Grease for a day's lubrication stands in a round tank, of which this is the upright wall. Heights count from its lower edge.
- Below: a spun cone, 311 mm across at its top, welded on.
- Above: a lid with a foam seal lies on the rim at 335.5. Its skirt, 315.6 inside, comes down to 329.5.
- A guard closes the tank at 324; at least 20 L must fit in the wall below it.
- Two latches, welded on at the left and right between heights 253 and 309, pull with 150 N each.
- Two lugs inside, near height 314, take 110 N each from the paddles' drag.
- Rating plate at the front, centred at 167.5: four 2.5 mm rivets, 124 apart round the wall and 81 in height.
- 300 a year.

A plain cylinder between cone and lid can be rolled from flat strip, with no tool of its own. I take 1.5 mm DC01, which rolls, beads and welds well. At 311 outside and 324 up to the guard it holds π × 154² × 324 = 24.1 L.

The four rivet holes, 2.7 across, are laser-cut while the strip is flat. It is then rolled and seam-welded. The seam lies at the back, away from the plate and both latches, and is dressed flush.

Thin sheet needs help where it is pulled. One outward bead, 9 wide and about 3 high, is centred at 31, near the cone. The other, at 324.5, stiffens the rim, so that it meets the foam evenly under the latches' pull. The upper bead ends at 329, half a millimetre below the lid's skirt. Both stand outward, and leave the inside clear for the paddles.

The model, in FreeCAD:

```python
"""Tank shell. Rolled from strip and beaded; its seam lies at the back and is dressed flush."""

from math import cos, degrees, radians, sin, tan

import FreeCAD as App
import Part
from FreeCAD import Vector

Z = Vector(0, 0, 1)
TANK_R = 155.5
TANK_T = 1.5
CONE_TOP = 347
TANK_TOP = 682.5
BEAD_H = 3
BEAD_W = 9
TANK_BEADS_Z = (378, 671.5)
PLATE_W = 136
PLATE_H = 93
PLATE_Z = 514.5
RIVET_HOLE = 2.7
RIVET_INSET = 6


def polar(r, angle, z=0):
    return Vector(r * cos(radians(angle)), r * sin(radians(angle)), z)


def corners(w, h):
    return [(i * w / 2, j * h / 2) for j in (-1, 1) for i in (-1, 1)]


def section(points):
    """Half section of a round piece through points (r, z), or (r, z, radius) where the corner is rounded."""
    line = [Vector(p[0], 0, p[1]) for p in points]
    arcs, starts, ends = [], [], []
    for i, p in enumerate(points):
        at = line[i]
        if len(p) == 2:
            arcs.append(None)
            starts.append(at)
            ends.append(at)
            continue
        radius = p[2]
        back = (line[i - 1] - at).normalize()
        ahead = (line[(i + 1) % len(line)] - at).normalize()
        half = back.getAngle(ahead) / 2
        start = at + back * (radius / tan(half))
        end = at + ahead * (radius / tan(half))
        middle = at + (back + ahead).normalize() * (radius / sin(half) - radius)
        arcs.append(Part.Arc(start, middle, end).toShape())
        starts.append(start)
        ends.append(end)

    edges = []
    for i, arc in enumerate(arcs):
        if arc:
            edges.append(arc)
        edges.append(Part.LineSegment(ends[i], starts[(i + 1) % len(starts)]).toShape())
    return Part.Face(Part.Wire(edges))


def folded(points, t, radius):
    """Outline of a sheet t thick that lies left of the line through points, bent with that inner radius."""
    line = [Vector(p[0], p[1], 0) for p in points]
    normals = [Z.cross(b - a).normalize() for a, b in zip(line, line[1:])]
    near, far = [], []
    for p, m, n in zip(line, [normals[0], *normals], [*normals, normals[-1]]):
        q, turn = p + (m + n) * (t / (1 + m.dot(n))), m.cross(n).z
        near.append((p.x, p.y, radius + t * (turn > 0)) if abs(turn) > 1e-6 else (p.x, p.y))
        far.append((q.x, q.y, radius + t * (turn < 0)) if abs(turn) > 1e-6 else (q.x, q.y))
    return near + far[::-1]


RIVETS = [(degrees(u / TANK_R) - 90, v) for u, v in corners(PLATE_W - 2 * RIVET_INSET, PLATE_H - 2 * RIVET_INSET)]
SHELL_WALL = TANK_R, TANK_TOP - CONE_TOP, [z - CONE_TOP for z in TANK_BEADS_Z]


def beaded_section(r, height, beads):
    """Of a wall of outside radius r with beads rolled outward at those heights."""
    line = [(r, 0), *[p for z in beads for p in ((r, z - BEAD_W / 2), (r + 1.3 * BEAD_H, z), (r, z + BEAD_W / 2))], (r, height)]
    return folded(line, TANK_T, TANK_T)


shell = section(beaded_section(*SHELL_WALL)).revolve(Vector(0, 0, 0), Z, 360)
for a, v in RIVETS:
    start = polar(TANK_R - 2 * TANK_T, a, PLATE_Z + v - CONE_TOP)
    shell = shell.cut(Part.makeCylinder(RIVET_HOLE / 2, 3 * TANK_T, start, polar(1, a)))

result = shell
Part.show(result)
```
